Two of these hold the rear end of a linear actuator above the floor plate of a mobile robot's frame. The actuator raises a tow arm behind it.

- Actuator eye: 24 mm wide, on a 10 mm pin, centred 150 mm above the floor plate. One lug stands on each side of it.
- Load: 3,000 N push or pull, fore and aft within 17° of level, shared by the pair.
- Datum for room: the point on the floor plate below the pin. A charger begins 21 mm ahead of it. Rearward, 80 mm of the plate is free, but the actuator's own gearbox hangs above it: it begins 36 mm behind the pin, measured along the actuator, and its underside is round, with a radius of 25 mm about the actuator's axis. Gearboxes stand 42 mm to each side of the actuator's centre line. An 18 mm hole in the floor plate, for a charging coil's lead, is centred 6 mm ahead of the datum and 32 mm to its left.
- The floor plate is 10 mm steel in a welded frame. The pin must run true through both lugs.
- 120 a year.

Each lug is a cantilever 150 mm tall with 1,500 N at its tip, so it should be wide at the foot and narrow at the eye. Laser-cut S235, 8 mm thick, is welded to the floor plate.

The foot is 83 mm long. Only 13 mm of it lies ahead of the pin, which keeps 8 mm from the charger; the other 70 mm runs rearward, where there is room. The front edge stands upright and the rear edge slopes, which keeps it 3 mm from the actuator's gearbox at 17°. Stress peaks about 70 mm below the pin, where the lug is 53 mm wide: 6 × 1,500 × 70 / (8 × 53²) = 28 MPa.

With 0.5 mm of play beside the eye, the left lug's outer face stands 2.5 mm from the edge of the lead's hole. The weld along that face therefore starts 20 mm behind the front end. The 63 mm that remain, with a throat of 3.5 mm, would carry the load alone at 6 × 1,500 × 150 / (3.5 × 63²) = 97 MPa.

The eye has a 13 mm radius round a 10.1 mm hole. Two holes cut separately would not stay in line after welding, so the pair is reamed together in the finished frame. The model shows the finished hole, which would leave the reamer nothing to cut: the blanks must be laser-cut with a hole of 8 mm, and the pair drilled and reamed to 10.1 mm in line. The flat shape has no hand, and one blank serves both sides.

The model, in FreeCAD:

```python
"""Clevis lug. Two hold the arm's actuator. Drawn lying: x runs up from the floor plate and y ahead, from the point below the pin"""

import FreeCAD as App
import Part
from FreeCAD import Vector

PIN_HOLE = 10.1
PLATE_T = 8
LUG_H, LUG_BASE, LUG_R = 150, 83, 13

sides = Part.makePolygon([
    Vector(LUG_H, LUG_R, 0),
    Vector(0, LUG_R, 0),
    Vector(0, LUG_R - LUG_BASE, 0),
    Vector(LUG_H, -LUG_R, 0),
])
end = Part.Arc(
    Vector(LUG_H, -LUG_R, 0),
    Vector(LUG_H + LUG_R, 0, 0),
    Vector(LUG_H, LUG_R, 0),
).toShape()
profile = Part.Face(Part.Wire(sides.Edges + [end]))
lug = profile.extrude(Vector(0, 0, PLATE_T))
lug = lug.cut(Part.makeCylinder(PIN_HOLE / 2, PLATE_T + 2, Vector(LUG_H, 0, -1)))

result = lug
Part.show(result)
```
